A laser screed for concrete stands on four telescoping legs. This part guides the moving leg where it leaves its fixed tube.

- Leg: square steel tube, 110 mm outside, corner radius 12, painted; it slides 300 mm, moved by a hydraulic cylinder that is pinned inside it.
- On the leg: a round foot, 230 mm across, is welded to its lower end. Near its top a plastic wear button is pressed into each of the four faces and stands out 3 mm, which makes 116 mm across the buttons.
- Housing: a square collar round the leg, bore 125 mm, corner radius 12.5, 50 mm deep, open below.
- Two opposite collar walls, 12.5 mm thick, each have an M6 thread on the centreline, 12.5 mm above the collar's lower edge.
- Side load: up to 16 kN on one face, with the leg fully out and the whole 3 kN of concrete drag on one foot.
- Grit, wet concrete and wash water reach it; nobody will grease it.
- It must be replaceable on site.
- 240 a year.

An ungreased slide in wet grit calls for a plastic that hardly swells in water, so the guide is acetal. It is a closed square ring, cut from 25 mm sheet, which needs no mould.

The outside is 124 mm, 0.5 mm clear of the collar on each side, so the ring goes in by hand. The inside is 112 mm, 1 mm clear of the leg all round, which leaves room for paint and for the tube's tolerance. That makes the wall 6 mm. Inside corners of radius 10 clear the leg's rounded corners.

The leg's flat is 86 mm wide, so 16 kN presses with 16,000 / (86 x 25) = 7.4 MPa, modest for acetal.

A 6.6 mm hole is drilled through both walls at mid-height. The tips of two M6 screws in the collar enter it and keep the ring from sliding out with the leg. With the leg unpinned from its cylinder and held up, undo them and the ring comes out downward with the leg. That needs room below: the leg is 620 mm tall with its foot, and with the machine on its wheels the drawn-in cylinder's rod ends 188 mm above the ground. So first lift the machine by 620 - 188 = 432 mm, say 450. Its own stabilizers lift it only 135 mm, so this takes a crane or jacks, and stands under the chassis before anyone reaches beneath it. The ring's 112 mm opening passes neither the foot nor the 116 mm across the wear buttons, so prise out the four buttons, change the ring over the leg's top and press the buttons in again.

The part in build123d (millimetres):

```python
"""Leg guide. The origin is the middle of the ring, level with the collar's screws and 12.5 above the collar's lower edge."""

import math
from build123d import *

CLEAR = {3: 3.4, 4: 4.5, 5: 5.5, 6: 6.6, 8: 9, 10: 11, 12: 13.5, 16: 17.5}  # ISO 273 clearance holes
INNER_LEG = 110
LEG_PLAY = 1
COLLAR = 150
COLLAR_WALL = 12.5
GUIDE_H = 25
X, Y, Z = Vector(1, 0, 0), Vector(0, 1, 0), Vector(0, 0, 1)
WAYS, PLANES = {"x": X, "y": Y, "z": Z}, {"x": Plane.YZ, "y": Plane.XZ, "z": Plane.XY}
CUT = Mode.SUBTRACT


def rounding(before, corner, after, r):
    """Start, middle and end of the arc that rounds a corner."""
    u, v = (before - corner).normalized(), (after - corner).normalized()
    half = math.radians(u.get_angle(v)) / 2
    return corner + u * r / math.tan(half), corner + (u + v).normalized() * (r / math.sin(half) - r), corner + v * r / math.tan(half)


def outline(plane, corners):
    """A sketch through corners (u, v), or (u, v, radius)."""
    p = [Vector(*c[:2]) for c in corners]
    arcs = [rounding(p[k - 1], p[k], p[(k + 1) % len(p)], c[2]) if len(c) > 2 else (p[k],) for k, c in enumerate(corners)]
    edges = []
    for last, arc in zip(arcs[-1:] + arcs, arcs):
        if (arc[0] - last[-1]).length > 1e-6:
            edges.append(Edge.make_line(last[-1], arc[0]))
        if len(arc) == 3:
            edges.append(Edge.make_three_point_arc(*arc))
    with BuildSketch(plane) as sketch:
        add(Face(Wire(edges)))
    return sketch.sketch


def plane_at(axis, a):
    return Plane(WAYS[axis] * a, PLANES[axis].x_dir, PLANES[axis].z_dir)


def slab(axis, a, b, corners, mode=Mode.ADD):
    extrude(outline(plane_at(axis, a), corners), b - a, WAYS[axis], mode=mode)


def plate(axis, a, b, u, v, r=0, mode=Mode.ADD):
    """A rectangle from u[0] to u[1] and v[0] to v[1], with corner radius r."""
    slab(axis, a, b, [(s, t, r) if r else (s, t) for s, t in ((u[0], v[0]), (u[1], v[0]), (u[1], v[1]), (u[0], v[1]))], mode)


def wide(w, middle=0):
    return middle - w / 2, middle + w / 2


def boss(axis, a, b, d, centres=((0, 0),), mode=Mode.ADD):
    with BuildSketch(plane_at(axis, a)) as sketch:
        with Locations(*centres):
            Circle(d / 2)
    extrude(sketch.sketch, b - a, WAYS[axis], mode=mode)


def holes(axis, a, b, d, centres=((0, 0),)):
    boss(axis, a, b, d, centres, CUT)


outside, inside = COLLAR - 2 * COLLAR_WALL - LEG_PLAY, INNER_LEG + 2 * LEG_PLAY
with BuildPart() as p:
    plate("z", *wide(GUIDE_H), wide(outside), wide(outside), 15)
    plate("z", *wide(GUIDE_H), wide(inside), wide(inside), 10, CUT)
    holes("y", *wide(outside), CLEAR[6])  # the tips of two screws keep it in the collar

result = p.part
```
